Job: close the top of a robot's torso and carry the head, which turns on a servo.

Datum: the neck axis, with z measured down from the deck's top face, x sideways and y backward.
- The neck's horn, a 20 mm disc with four M2 threads on a 14 mm circle, lies on top. Its screws, and an M3 screw on the axis with a 5.6 mm head, are driven from below. A blocked head gives 2 N m.
- Front and back plates: inner faces at y ±19, each with a 2.6 mm hole at x 0, z 5.2.
- Side plates: inner faces at x ±51.5, each with 2.6 mm holes at y ±13, z 7.5.
- All those screws are M2, driven from outside; nuts can't be held.
- Shoulder servos, 20 mm wide and centred on y 0, reach up to z 8 just inside the side plates. Flanges of the front plate reach up to z 11 there.
- Production: 1,000 a year.

Six screws come from four sides and none can have a nut, so the deck is a tray with its own tapped tabs. I use 2 mm aluminium 5052, in which an M2 thread is one diameter deep, laser cut and bent. The 1.6 mm tapping holes lie only 0.4 mm from the bend in the tabs and 2.7 mm in the ears; a hole nearer than two thicknesses, 4 mm, is pulled out of round. So all six are left out of the laser cutting, and drilled and tapped after bending.

Two tabs, 17 mm wide, fold down at front and back. Four ears fold down at the corners against the side plates. The ears start 10.5 mm from the middle, so the shoulder servos pass between them with 0.5 mm to spare. Tabs and ears end 10.5 mm down, just above the front plate's flanges.

The head's 2 N m puts 2,000 / (4 × 7) = 71 N on each horn screw, or 18 MPa on the edge of its hole. An 8 mm hole on the axis passes the M3 screw's head and a screwdriver. The front and back tabs stand 0.2 mm clear of their plates before painting, so the deck drops in.

CAD program (CadQuery, mm):

```python
"""Deck. Closes the torso and carries the neck horn; two tapped tabs take front and back plate, four ears the side plates.
Here z points up, and the deck's top face lies at z = 92."""

import cadquery as cq

FRAME_T = 2  # sheet of torso frame and shin guards: their tapped holes are one diameter deep
FRAME_R = FRAME_T
FRAME_BEND = FRAME_R + FRAME_T
FRAME_RELIEF = FRAME_T
M2 = 2
M2_CLEAR = 2.4  # ISO 273 medium, in sheet: the powder takes 0.12
FORK_PLAY = 0.2  # on each side of what slides between two bent walls, or with two bent walls between plates
CASE_W = 20
OUT_FACE, IDLE_FACE = 18, -20
CASE_HALF = (OUT_FACE - IDLE_FACE) / 2
FORK_IN = CASE_HALF - FORK_PLAY
HORN_FACE = 25.5
HORN_PCD = 14
CENTRE_HOLE = 8
YOKE_H = 25
SIDE_IN = CASE_W / 2 + 0.5  # inner face of a wall beside a servo
SHOULDER_X = 84
TORSO_HALF = SHOULDER_X - YOKE_H - HORN_FACE + OUT_FACE + FRAME_T
FLANK = TORSO_HALF - FRAME_T  # inner face of a side plate
DECK_Z = 92
DECK_TAB_W, DECK_TAB_END = 17, 81.5
DECK_SCREW_Z = 86.8  # just below the bend of the deck's tab
SIDE_SCREW_Y = 13
EAR_SCREW_Z = 84.5


def channel(length, width):
    """A sheet of the given width along y, bent down at both ends of its length along x."""
    base = cq.Workplane("XY", origin=(0, 0, DECK_TAB_END))
    height = DECK_Z - DECK_TAB_END
    outside = (
        base.box(length, width, height, centered=(True, True, False))
        .edges("|Y and >Z")
        .fillet(FRAME_BEND)
    )
    inside = (
        base.box(length - 2 * FRAME_T, width, height - FRAME_T, centered=(True, True, False))
        .edges("|Y and >Z")
        .fillet(FRAME_R)
    )
    return outside.cut(inside)


EAR_SCREWS = [(-SIDE_SCREW_Y, EAR_SCREW_Z), (SIDE_SCREW_Y, EAR_SCREW_Z)]

edge = CASE_HALF - 0.4

# plate with the four ears
gaps = (
    cq.Workplane("XY")
    .pushPoints([(-FLANK, 0), (FLANK, 0)])
    .rect(2 * FRAME_BEND, 2 * SIDE_IN)
    .extrude(DECK_Z + 1)
)
deck = channel(2 * FLANK, 2 * edge).cut(gaps).edges("|X and <Z").fillet(1.5)

# front and back tab, with relief beside their bends
reliefs = (
    cq.Workplane("XY")
    .pushPoints([(0, -FORK_IN), (0, FORK_IN)])
    .rect(DECK_TAB_W + 2 * FRAME_RELIEF, 2 * FRAME_BEND)
    .extrude(DECK_Z + 1)
)
tabs = (
    channel(2 * FORK_IN, DECK_TAB_W)
    .edges("|X and <Z")
    .fillet(1.5)
    .rotate((0, 0, 0), (0, 0, 1), 90)
)
deck = deck.cut(reliefs).union(tabs)

# neck horn
deck = deck.cut(cq.Workplane("XY").circle(CENTRE_HOLE / 2).extrude(DECK_Z + 1))
deck = deck.cut(
    cq.Workplane("XY")
    .polarArray(HORN_PCD / 2, 0, 360, 4)
    .circle(M2_CLEAR / 2)
    .extrude(DECK_Z + 1)
)

# tapped holes of tabs and ears
deck = deck.cut(
    cq.Workplane("XZ")
    .center(0, DECK_SCREW_Z)
    .circle(M2 / 2)
    .extrude(FORK_IN + 1, both=True)
)
deck = deck.cut(
    cq.Workplane("YZ")
    .pushPoints(EAR_SCREWS)
    .circle(M2 / 2)
    .extrude(FLANK + 1, both=True)
)

result = deck
```
